A levelling bar on a rover swings about an upright 10 mm shoulder screw, a few degrees each way, all day and without grease. The screw passes a fixed housing, 35 mm high, with a dry composite bush pressed in from each end (bore 14, length 12, flange 1 mm thick on the housing's face). The nut clamps bar, thrust washers and this part hard together, and yet the bar must turn freely with little shake. Design what sits on the screw inside the bushes. The bar's rods push sideways with 3.3 kN in all, 26.5 mm above the middle of the upper bush, which then bears 6.8 kN. Dust gets in. One a year.

If the nut squeezed the housing, the bar would bind. So a tube takes the clamping, and it is slightly longer than what it passes. Housing and two flanges make 37 mm; the tube is 37.2, which leaves 0.2 mm of end float however hard the nut is turned.

It is also the journal. The outside is 13.97 mm for the 14 mm bushes, and the reamed bore is 10 mm, so the screw supports it closely.

Sideways, 3.3 kN × 26.5 mm is 88 N m. If tube and screw bend as one, that is about 330 MPa, and the tube alone would see 450. Aluminium fails there, and the bush with dust in it would score it too. I turn it from 420 stainless bar, bought quenched and tempered, which needs no plating that could wear through. Small 0.3 mm chamfers keep its ends from cutting the bushes on the way in.

CAD program (FreeCAD, mm):

```python
"""Bar distance tube."""

import FreeCAD as App
import Part
from FreeCAD import Vector

END_FLOAT = 0.4
BAR_BLOCK_H = 35
BAR_BUSH_BORE = 14
BAR_BUSH_T = 1
BAR_TUBE_D, BAR_TUBE_BORE, BAR_TUBE_L = BAR_BUSH_BORE - 0.03, 10, BAR_BLOCK_H + 2 * BAR_BUSH_T + END_FLOAT / 2
outside = BAR_TUBE_D
bore = BAR_TUBE_BORE
length = BAR_TUBE_L
edge = 0.3

part = Part.makeCylinder(outside / 2, length)
part = part.cut(Part.makeCylinder(bore / 2, length + 2, Vector(0, 0, -1)))
if edge:
    part = part.makeChamfer(edge, [e for e in part.Edges if isinstance(e.Curve, Part.Circle)])

result = part
Part.show(result)
```
